- Folding arm of a small quadcopter; carries one motor. 120,000 a year.
- Datum: hinge axis, on the fixed seat. x runs along the open arm, z up.
- Hinge: 6 mm post between the seat and a collar at z = 9. Travel 122.5°.
- Open stop: a lug on the seat, 3.1 mm high, 4.45 to 7.3 mm from the axis, its face 140.6° round from x, away from the fold. Folded stop: a rib 12 mm along, 5.5 mm off the centreline.
- Motor: axis at x = 42.1, base 15.4 mm across at z = 16.9, two M2 screws from below, 9.4 mm apart along x. It needs cooling air.
- Folded, the next arm's motor axis is 23.1 mm away.
- Detent: plunger 3.5 mm wide from x = 4.35 to 11.4; 3.2 mm spring at x = 6, ending at z = 7.65, up to 26 N.
- A cover with a leg closes the underside: screws at (16, 0) and (42.1, ±6.6).
- A ring is glued on the pod's rim at z = 19.3, its skirt 19.7 mm across. A light on the cover shines up to it.
- Five wires, up to 1 mm thick, leave beside the post on the fold side.
- Loads: 1.7 N lift, 0.041 N·m motor reaction, 10 N up through the leg.

The wires, the spring and the motor screws all go in from below, so the arm is an ABS moulding open on that side, with 1.2 mm walls. It is 8.7 mm deep, which leaves 0.15 mm above and below in the 9 mm gap.

The eye is a tube with a wall of about 1 mm round the post. The outer wall is cut away on the fold side to let the wires out. That is the weakest section. A central rib from the first cover screw leads the arm's load into the plunger's pocket, whose walls run on into the eye. A heel on the eye meets the lug when the arm is open.

The pod is 22.4 mm across, the most that fits with 0.7 mm to spare beside the folded neighbour. Its motor floor is 1.6 mm thick, with four 3.8 mm windows for light, air and wires.

Three ribs under that floor stand on the cover. An upright landing pushes up through them and hardly loads the cover's screws.

CAD program (build123d, mm):

```python
"""Arm A. The hinge axis is x = y = 0, but the fixed seat lies at z = 29. The arm folds toward -y."""

import math
from functools import cache
from build123d import *

WALL = 1.2
RIB = 1.0
DRAFT = 1.0  # degrees
RIB_DRAFT = 0.6  # degrees
PLAY = 0.15  # a side, between mouldings that move
LEAD_IN = 0.4
TAP_PILOT = 1.35
TAP_BOSS = 3.8
SEAM_Z = 29  # the hinge's fixed seat, z = 0 in the brief
SLOT_Z = 38
ARM_L, ARM_W = 42.1, 11
ARM_Z = (SEAM_Z + PLAY, SLOT_Z - PLAY)
POD_D, POD_TOP, POD_BLEND = 22.4, 48.3, 1.5
POST_D = 6
EYE_WALL, EYE_OPEN, EYE_BUTT = 1.0, 4.4, 140  # the eye is open for the wires from this far along the arm round to this angle
HEEL_R = 6.1
LUG_TOP = SEAM_Z + 3.1
DETENT_AT = 6
DETENT_R = (4.35, 6.75)
PLUNGER_W, PLUNGER_PLAY, PLUNGER_Z = 3.5, 0.1, (SEAM_Z + 0.5, SEAM_Z + 1.5, SEAM_Z + 6.6)  # under and on its foot, top of its guide
PLUNGER_GUIDE, PLUNGER_HEEL = (8.8, 11.4), 1.2  # along the arm; the heel lies over the cover, which keeps plunger and spring in
SPRING_D = 3.2
COVER_T, COVER_END, LEG_PLATE = 1.3, PLUNGER_GUIDE[1] - PLUNGER_HEEL + PLAY, 2.6  # the last is the thickness of the disc that carries the leg
COVER_SCREWS = [(16, 0), (ARM_L, 6.6), (ARM_L, -6.6)]
COVER_SEAT = ARM_Z[0] + 1.5  # under the screw heads
MOTOR_Z = 45.9
MOTOR_FLOOR = 1.6
MOTOR_HOLES_X = 4.7
FLOOR_WINDOW_D, FLOOR_WINDOW_R = 4.4, 6.2  # for light, air and wires


def tan(degrees):
    return math.tan(math.radians(degrees))


def polar(radius, degrees):
    return Vector(radius, 0).rotate(Axis.Z, degrees)


def set_in(points, inset):
    """An anticlockwise polygon with its sides moved inward, all alike or each by its own amount."""
    corners = [Vector(p) for p in points]
    insets = inset if isinstance(inset, list) else [inset] * len(corners)
    normals = [(b - a).normalized().rotate(Axis.Z, 90) for a, b in zip(corners, corners[1:] + corners[:1])]
    out = []
    for k, corner in enumerate(corners):
        m, n, p, q = normals[k - 1], normals[k], insets[k - 1], insets[k]
        c = m.dot(n)
        out.append(corner + ((m + n) * (p / (1 + c)) if p == q else (m * (p - q * c) + n * (q - p * c)) / (1 - c * c)))
    return out


def outline(points, radii, plane=Plane.XY):
    """A closed wire through the points, each corner rounded to its radius."""
    corners, edges, ends = [Vector(p) for p in points], [], []
    for k, (corner, radius) in enumerate(zip(corners, radii)):
        back, on = (corners[k - 1] - corner).normalized(), (corners[(k + 1) % len(corners)] - corner).normalized()
        reach = radius / tan(back.get_angle(on) / 2)
        ends.append((corner + back * reach, corner + on * reach, -back))
    for (start, end, way), after, radius in zip(ends, ends[1:] + ends[:1], radii):
        if radius:
            edges.append(Edge.make_tangent_arc(start, way, end))
        edges.append(Edge.make_line(end, after[0]))
    return plane.from_local_coords(Wire(edges))


def rounded_box(x0, x1, y0, y1, radius, z):
    return outline([(x0, y0), (x1, y0), (x1, y1), (x0, y1)], [radius] * 4, Plane.XY.offset(z))


def ruled(*sections):
    return Solid.make_loft(list(sections), ruled=True)


def slab(x0, x1, y0, y1, z0, z1, draft=0.0, radius=0.0):
    """A block that has these sizes at z1 and grows toward z0 by its draft."""
    g = abs(z1 - z0) * tan(draft)
    if not draft and not radius:
        return Solid.make_box(x1 - x0, y1 - y0, abs(z1 - z0), Plane((x0, y0, min(z0, z1))))
    return ruled(rounded_box(x0 - g, x1 + g, y0 - g, y1 + g, radius and radius + g, z0), rounded_box(x0, x1, y0, y1, radius, z1))


def peg(x, y, d, z0, z1, draft=0.0):
    """A post or core pin that is d across at z1 and grows toward z0 by its draft."""
    foot, height = Plane((x, y, z0), z_dir=(0, 0, z1 - z0)), abs(z1 - z0)
    return Solid.make_cone(d / 2 + height * tan(draft), d / 2, height, foot) if draft else Solid.make_cylinder(d / 2, height, foot)


def turned(profile, plane=Plane.XY):
    """A solid of revolution about the plane's z, from (radius, z) points."""
    return plane.location * Solid.revolve(Face(Wire.make_polygon([(r, 0, z) for r, z in profile])), 360, Axis.Z)


def ring_piece(radii, spans, z):
    """The outline of a piece of a ring about the z axis; each of its two arcs has its own span of angles."""
    inner, outer = ([polar(r, a), polar(r, (a + b) / 2), polar(r, b)] for r, (a, b) in zip(radii, spans))
    return Pos(0, 0, z) * Wire([Edge.make_three_point_arc(*outer), Edge.make_line(outer[2], inner[2]), Edge.make_three_point_arc(*inner[::-1]), Edge.make_line(inner[0], outer[0])])


def sector(radii, angles, z0, z1):
    """A piece of a ring about the z axis, that has these sizes at z1 and grows toward z0 by its draft."""
    sections = []
    for z in (z0, z1):
        grown = abs(z1 - z) * tan(DRAFT)
        ends = (radii[0] - grown, radii[1] + grown)
        sections.append(ring_piece(ends, [(angles[0] - math.degrees(grown / r), angles[1] + math.degrees(grown / r)) for r in ends], z))
    return ruled(*sections)


def arm_body(inset, top=None):
    """The beam of an arm, from its eye into the pod."""
    foot, top = ARM_Z[0] - bool(inset), top or ARM_Z[1] - inset
    sections = []
    for z, less in ((foot, 0), (top - 0.4, 0), (top, 0.4)):
        r = ARM_W / 2 - inset - (z - ARM_Z[0]) * tan(DRAFT) - less
        sections.append(Pos(0, 0, z) * Wire([Edge.make_line((0, -r), (ARM_L, -r)), Edge.make_line((ARM_L, -r), (ARM_L, r)), Edge.make_line((ARM_L, r), (0, r)), Edge.make_three_point_arc((0, r), (-r, 0), (0, -r))]))
    return ruled(*sections)


def pod_radius(z):
    return POD_D / 2 - (z - ARM_Z[0]) * tan(RIB_DRAFT)


def arm_skin():
    """Beam and pod, blended where they meet."""
    with BuildPart() as body:
        add(arm_body(0))
        add(peg(ARM_L, 0, 2 * pod_radius(POD_TOP), ARM_Z[0], POD_TOP, RIB_DRAFT))
        fillet(body.edges(Select.NEW).filter_by_position(Axis.Z, ARM_Z[0] + 1, SLOT_Z), POD_BLEND)
    return body.part


def eye_window():
    butt = polar(8, EYE_BUTT)
    plan = [(0, 0), (butt.X, butt.Y), (butt.X, -7), (EYE_OPEN, -7), (EYE_OPEN, -3.5), (EYE_OPEN + 2, -2), (EYE_OPEN + 2, 0)]
    return ruled(*(outline(set_in(plan, (z - ARM_Z[0]) * tan(DRAFT)), [0] * 7, Plane.XY.offset(z)) for z in (ARM_Z[0] - 1, ARM_Z[1] - WALL)))


def pod_cup(grown=0.0):
    return peg(ARM_L, 0, 2 * (pod_radius(POD_TOP) - 1.1 + grown), POD_TOP + 1, MOTOR_Z - grown)


@cache
def make_arm_a():
    ceiling, floor, boss_end = ARM_Z[1] - WALL, MOTOR_Z - MOTOR_FLOOR, ARM_Z[0] + LEG_PLATE
    with BuildPart() as arm:
        add([arm_skin(), sector((ARM_W / 2 - 1, HEEL_R), (EYE_BUTT - 35, EYE_BUTT + 5), ARM_Z[0], LUG_TOP)])
        channel = arm_body(WALL).cut(slab(-10, EYE_OPEN - 0.6, -10, 10, ARM_Z[0] - 3, SLOT_Z, RIB_DRAFT))
        add([channel, eye_window(), peg(ARM_L, 0, 2 * (pod_radius(floor) - WALL), ARM_Z[0] - 1, floor, RIB_DRAFT), pod_cup()], mode=Mode.SUBTRACT)
        # the eye, the detent's pocket, and the rib that carries the arm's load into them
        side, back, bore = PLUNGER_W / 2 + PLUNGER_PLAY, PLUNGER_GUIDE[1] + PLUNGER_PLAY, POST_D / 2 + 0.1
        add(slab(back, COVER_SCREWS[0][0], -RIB / 2, RIB / 2, ceiling + 0.3, COVER_SEAT + 1.3, RIB_DRAFT))
        add(peg(0, 0, POST_D + 2 * PLAY + 2 * EYE_WALL, ceiling + 0.3, ARM_Z[0], RIB_DRAFT))
        add([slab(POST_D / 2, end, -side - 0.9, side + 0.9, ceiling + 0.3, foot, RIB_DRAFT) for end, foot in ((COVER_END - PLAY, ARM_Z[0]), (back + RIB, ARM_Z[0] + COVER_T + PLAY))])
        lean = (ceiling - PLUNGER_Z[0]) * tan(RIB_DRAFT)
        pocket = slab(DETENT_R[0] - PLUNGER_PLAY + lean, back - lean, lean - side, side - lean, ARM_Z[0] - 1, ceiling, RIB_DRAFT)
        add(pocket.cut(slab(DETENT_AT + SPRING_D / 2 + PLUNGER_PLAY, PLUNGER_GUIDE[0] - 0.2, -3, 3, ceiling + 0.3, PLUNGER_Z[1] + 2.4, RIB_DRAFT)), mode=Mode.SUBTRACT)
        mouth = bore + (ARM_Z[1] - ARM_Z[0]) * tan(RIB_DRAFT)
        add(turned([(0, SEAM_Z), (bore + LEAD_IN + PLAY, SEAM_Z), (bore, ARM_Z[0] + LEAD_IN), (mouth, ARM_Z[1] - LEAD_IN), (mouth + LEAD_IN + PLAY, SLOT_Z), (0, SLOT_Z)]), mode=Mode.SUBTRACT)
        # three ribs in the pod take the leg's load
        for angle in (0, 120, 240):
            add(Pos(ARM_L, 0) * Rot(0, 0, angle) * slab(POD_D / 2 - 2.4, POD_D / 2 - 0.9, -WALL / 2, WALL / 2, floor + 0.3, ARM_Z[0] + LEG_PLATE, RIB_DRAFT))
        # bosses for the cover; the two in the pod are tied to its wall and cored from above
        for x, y in COVER_SCREWS:
            add(peg(x, y, TAP_BOSS, (floor if y else ceiling) + 0.3, boss_end, RIB_DRAFT))
            if y:
                add(slab(x - RIB / 2, x + RIB / 2, *sorted((y, math.copysign(POD_D / 2 - 0.9, y))), floor + 0.3, boss_end + 0.5, RIB_DRAFT))
                add(peg(x, y, 1.7, MOTOR_Z + 1, ceiling + 1.2, RIB_DRAFT), mode=Mode.SUBTRACT)
            add(peg(x, y, TAP_PILOT, boss_end - 1, ceiling), mode=Mode.SUBTRACT)
        # the motor's floor
        with BuildSketch(Plane.XY.offset(floor - 0.1)):
            with Locations((ARM_L, 0)):
                Circle(2)
                with GridLocations(2 * MOTOR_HOLES_X, 0, 2, 1):
                    Circle(1.1)
                with PolarLocations(FLOOR_WINDOW_R + 0.6, 4, 45):
                    Circle(FLOOR_WINDOW_D / 2 - 0.3)
        extrude(amount=MOTOR_FLOOR + 1, mode=Mode.SUBTRACT)
    return arm.part


result = make_arm_a()
```
